Two identical ribs, left and right, form the frame of a tow tractor's hood, which also carries the driver's seat. Measured from the floor under the rear axle (x to the tail, z up), each rib turns on a 10 mm pin at (292, 452) and rests on a 40 mm rubber buffer at x = -696, whose top is at z = 455. The seat's plate is welded on at z = 704, from x = -770 to -370, and a cross bar between the ribs at (255, 520). A 14 mm latch bolt at (-740, 395) holds the hood down by its left rib, through a slot in the deck at z = 440. On the right, a 12 mm proximity switch at (-740, 379) must see the rib's steel when the hood is shut, or the tractor won't travel.

A gas spring on an M8 stud at (240, 562) pushes with up to 875 N, 121 mm from the pin. The hood opens 70° and must stop against a panel's face at x = 275. Half of an 1,100 N driver rests on each rib. That makes 300 ribs a year.

Pin, buffer, latch and stop all lie in one plane, and the spring just beside it, so a single flat profile can join them. It is laser-cut from 8 mm S235; the pin's eye and the stud's thread are made after welding, so that both ribs line up.

Under the seat the rib is 50 mm deep. The driver's 550 N, some 126 mm from the buffer, bends it with 60 N·m, or 18 MPa. The rear leg is 44 mm wide at its narrowest. The spring's 875 N × 121 mm = 106 N·m puts less than 50 MPa in it. The spring sits 14.5 mm beside the rib's middle, and these 13 N·m sideways add less than 30 MPa; S235 yields at 235.

The front tongue reaches down to z = 375, with an 18 x 20 mm window for the bolt. The 12 mm of steel below the window face the switch. The window leaves 5 mm above the bolt, so a sinking buffer never puts the driver's weight on the latch.

A heel beside the eye is cut so that it lies flat on the panel at 70°. No separate stop is needed.

The model, in CadQuery:

```python
"""Hood rib. Latch tongue, leg, top chord and hinge eye; the heel behind the eye meets the rear panel when the hood is open.
Drawn lying flat: x is the brief's x, y is the brief's z, and the thickness runs along the program's z."""

import math
import cadquery as cq


def polar(r, angle, centre=(0, 0)):
    return centre[0] + r * math.cos(math.radians(angle)), centre[1] + r * math.sin(math.radians(angle))


TAIL = 275
DECK = 440
EDGE_BREAK = 0.5  # ground all round the rib's outline, on both faces, before welding and painting
WELL_Z = 722
HOOD_PIVOT = (292, 452)
HOOD_OPEN = 70
RIB_T = 8
HOOD_LEG = -760
STRUT_HEAD = (240, 562)
BUFFER_H = 15
LATCH = (HOOD_LEG + 20, 395)
TONGUE_END, TONGUE_WINDOW = LATCH[1] - 20, (18, 20)
SEAT_SPACER = (8.4, 14, 10)
FRAME_TOP = WELL_Z - SEAT_SPACER[2]


def outline(*corners):
    """A closed polygon through corners (x, y) or (x, y, radius); the first corner is sharp."""
    points = [cq.Vector(*c[:2]) for c in corners]
    path = cq.Workplane("XY").moveTo(*corners[0])
    for k in range(1, len(corners)):
        p = points[k]
        if len(corners[k]) == 2:
            path = path.lineTo(p.x, p.y)
            continue
        r = corners[k][2]
        u, v = (p - points[k - 1]).normalized(), (points[(k + 1) % len(points)] - p).normalized()
        half = u.getAngle(v) / 2
        start, end = p - u * (r * math.tan(half)), p + v * (r * math.tan(half))
        middle = p + (v - u).normalized() * (r / math.cos(half) - r)
        path = path.lineTo(start.x, start.y).threePointArc((middle.x, middle.y), (end.x, end.y))
    return path.close()


top, (hx, hz) = FRAME_TOP - RIB_T, HOOD_PIVOT
heel = lambda x, z: polar(math.hypot(x, z), math.degrees(math.atan2(z, x)) + HOOD_OPEN, HOOD_PIVOT)

rib = (
    outline(
        (HOOD_LEG, DECK + 20), (LATCH[0] - 16, DECK + 10), (LATCH[0] - 16, TONGUE_END, 8), (LATCH[0] + 16, TONGUE_END, 8), (LATCH[0] + 16, DECK + BUFFER_H, 4),
        (HOOD_LEG + 88, DECK + BUFFER_H, 4), (HOOD_LEG + 88, DECK + 40, 15), (HOOD_LEG + 40, DECK + 95, 30), (HOOD_LEG + 40, top - 50, 60), (-160, top - 50, 200), (205, 545, 60), (215, DECK + 5, 25), (hx - 11, DECK + 5),
        heel(TAIL - hx, -16), heel(TAIL - hx, -32), (*heel(-3, -32), 4), (hx + 14, hz + 16, 14), (256, hz + 22, 8), (256, 575, 30), (-150, top, 200), (HOOD_LEG, top, 10),
    )
    .extrude(RIB_T)
    .faces("|Z").edges().chamfer(EDGE_BREAK)
)

window = (
    cq.Workplane("XY", origin=(LATCH[0], LATCH[1] + 2, 0))
    .rect(*TONGUE_WINDOW)
    .extrude(RIB_T)
    .edges("|Z").fillet(3)
)

result = (
    rib.cut(window)
    .faces(">Z").workplane(origin=(0, 0, 0))
    .pushPoints([HOOD_PIVOT]).hole(2 * 5.1)
    .pushPoints([STRUT_HEAD]).hole(2 * 4)
)
```
